This piece hangs a turntable's reducer in a 28 mm steel deck and closes the gap round its output against grease and dust. Heights count from the deck's top face. The deck has a 260 mm bore. From below comes the reducer's flange, 250.5 mm across, with its face at −6 and a 199 mm spigot reaching up to +4; fourteen M10 screws on a 233 mm circle stand 11 mm out of that face, at 22.5 degree steps with a gap at the front. The output hub has a 185 mm seal track from +6 to +18 and widens to 230 mm above that. A 10 mm gauge pin comes down from the table on a 252 mm circle, 67.5 degrees from the right, to mark zero. The drive peaks at 2,450 N m, and a 4.9 kN load, with its centre at +317 and 140 off the axis, is tilted up to 90 degrees. Production is 150 a year.

Everything here must share one axis: deck, reducer and seal. A turned ring does that, in C45 with yellow zinc.

A 6 mm spigot centres it in the deck's bore, and the reducer's flange bears on the spigot's end. The 199 mm bore centres the reducer. Above it, a 210 mm bore, 10 deep, takes a 185 × 210 lip seal, which rests on the step between the two.

The flange is 330 mm across and 16 thick, 2 mm under the hub's wide part. Twelve M10 screws on a 300 mm circle hold it down. The tilted load makes at most 4,905 × √(0.317² + 0.14²) = 1,700 N m, or 4 × 1,700 / (12 × 0.3) = 1.9 kN on the worst screw. Their heads are sunk flush.

The reducer's threads are blind, with 4 mm left above the drilled holes. A reamed hole, 12 mm deep, receives the gauge pin.

The model, in CadQuery:

```python
"""Rotary ring."""

import math
import cadquery as cq

PITCH = {3: 0.5, 4: 0.7, 5: 0.8, 6: 1, 8: 1.25, 10: 1.5, 12: 1.75}
CORE = {3: 2.5, 4: 3.3, 5: 4.2, 6: 5, 8: 6.8, 10: 8.5, 12: 10.2}
CLEAR = {3: 3.4, 4: 4.5, 5: 5.5, 6: 6.6, 8: 9, 10: 11, 12: 13.5}  # ISO 273 medium
COUNTERBORE = {6: 11, 8: 15, 10: 18, 12: 20}
CHIP_ROOM = 2.5  # pitches of core hole under a blind thread
PLATE_PLAY = 0.12
LEAD = 1  # lead-in chamfer
EDGE = 0.5  # broken edge
OUTPUT_SEAL_OUTSIDE, OUTPUT_SEAL_WIDTH = 210, 10  # DIN 3760 lip seal, on a hardened, plunge-ground track


def polar(diameter, count, start=0, centre=(0, 0)):
    turns = [math.radians(start + 360 * k / count) for k in range(count)]
    return [(centre[0] + diameter / 2 * math.cos(a), centre[1] + diameter / 2 * math.sin(a)) for a in turns]


def thread_depth(m, length, grip):
    """A blind thread runs two pitches past the screw's tip."""
    return math.ceil(length - grip + 2 * PITCH[m])


ZERO_D, ZERO_DEPTH, ZERO_CIRCLE = 10, 12, 252
TURN_ZERO = polar(ZERO_CIRCLE, 1, 67.5)
MOUNT_D, MOUNT_T, MOUNT_SINK = 330, 16, 10.5
RING_SPIGOT = 260
MOUNT_BOLT_M, MOUNT_BOLT_SPOTS = 10, polar(300, 12)
TURN_REDUCER_FLANGE, TURN_REDUCER_SPIGOT = 26, 199  # hollow cycloidal reducer, RV-100C size
RING_SPIGOT_L = 6
TURN_CASE_BOLT_M, TURN_CASE_BOLT_LENGTH = 10, 55
TURN_CASE_BOLT_SPOTS = polar(233, 16, -78.75)[1:-1]  # the reducer's screws, with the gap at the front
CASE_FLANGE_T = 18


def core_depth(m, depth):
    return depth + math.ceil(CHIP_ROOM * PITCH[m])


def mount_section(bore, spigot, spigot_l):
    """A reducer's mount: flange, spigot, and the bore and shoulder for the output seal."""
    bore_r, spigot_r = bore / 2, (spigot - PLATE_PLAY) / 2
    mount_r, seal_r = MOUNT_D / 2, OUTPUT_SEAL_OUTSIDE / 2
    seal_z = MOUNT_T - OUTPUT_SEAL_WIDTH
    return [
        (bore_r, -spigot_l + LEAD),
        (bore_r + LEAD, -spigot_l),
        (spigot_r - LEAD, -spigot_l),
        (spigot_r, -spigot_l + LEAD),
        (spigot_r, 0),
        (mount_r - EDGE, 0),
        (mount_r, EDGE),
        (mount_r, MOUNT_T - EDGE),
        (mount_r - EDGE, MOUNT_T),
        (seal_r + LEAD, MOUNT_T),
        (seal_r, MOUNT_T - LEAD),
        (seal_r, seal_z),
        (bore_r, seal_z),
    ]


ROTARY_RING = mount_section(TURN_REDUCER_SPIGOT, RING_SPIGOT, RING_SPIGOT_L)
TURN_CASE_THREAD = thread_depth(TURN_CASE_BOLT_M, TURN_CASE_BOLT_LENGTH, CASE_FLANGE_T + TURN_REDUCER_FLANGE)

top = cq.Workplane("XY", origin=(0, 0, MOUNT_T))
spigot_face = cq.Workplane("XY", origin=(0, 0, -RING_SPIGOT_L))

ring = cq.Workplane("XZ").polyline(ROTARY_RING).close().revolve(360, (0, 0), (0, 1))

ring = (
    ring.copyWorkplane(top)
    .pushPoints(MOUNT_BOLT_SPOTS)
    .cboreHole(CLEAR[MOUNT_BOLT_M], COUNTERBORE[MOUNT_BOLT_M], MOUNT_SINK)
)

# blind threads for the reducer's screws, up from the spigot's face
ring = (
    ring.copyWorkplane(spigot_face)
    .pushPoints(TURN_CASE_BOLT_SPOTS)
    .circle(TURN_CASE_BOLT_M / 2)
    .cutBlind(TURN_CASE_THREAD)
    .copyWorkplane(spigot_face)
    .pushPoints(TURN_CASE_BOLT_SPOTS)
    .circle(CORE[TURN_CASE_BOLT_M] / 2)
    .cutBlind(core_depth(TURN_CASE_BOLT_M, TURN_CASE_THREAD))
)

ring = ring.copyWorkplane(top).pushPoints(TURN_ZERO).hole(ZERO_D, ZERO_DEPTH)

result = ring
```
